After a buoy's float has been filled with foam, its filling holes are closed for good.

- Hole: 60 mm, cut through a 9.5 mm polyethylene skin. Its centre is 225 mm from the float's axis, on a level top face.
- Foam lies directly under the skin.
- A battery tray on the same face ends 184 mm from the axis. The section above starts at a radius of 285 mm.
- Must be watertight if the room above floods to a depth of 1.5 m.
- Never opened again.
- Sea air, and seasonal swings in temperature.
- Needed: 120 a year.

A closure that is never opened needs no thread or seal. A plug of the skin's own HDPE can be welded all round, and it then moves with the skin as the temperature changes. At 120 a year it is turned from rod.

The spigot is 59.7 mm across, an easy fit in the 60 mm hole, with a short taper to lead it in. It is 9 mm long, so it stops just short of the skin's inner face and does not press on the foam.

The 70 mm rim laps the skin by 5 mm all round and gives the weld a 4 mm high edge. It reaches from 190 to 260 mm from the axis, between tray and upper section. A weld bead as wide as the edge is high reaches in to 186 mm, 2 mm clear of the tray's end at 184 mm. A 76 mm rim would lap the skin by 8 mm, but its bead would reach in to 183 mm, 1 mm into the tray's place. Water 1.5 m deep pushes on the hole with only 15 kPa × 2,827 mm² = 42 N.

CAD program (OpenSCAD, mm):

```openscad
// Fill plug.

$fn = 96;

fill_d = 60;
plug_d = 70;  // leaves room for the weld bead beside the battery tray
plug_t = 4;
plug_depth = 9;

// [diameter, z] up the outside
plug = [
    [fill_d - 2.3, -plug_depth],
    [fill_d - 0.3, 1 - plug_depth],
    [fill_d - 0.3, 0],
    [plug_d, 0],
    [plug_d, plug_t]
];

module turned(outside) {
    rotate_extrude()
        polygon([
            for (p = outside) [p[0] / 2, p[1]],
            [0, outside[len(outside) - 1][1]],
            [0, outside[0][1]]
        ]);
}

turned(plug);
```
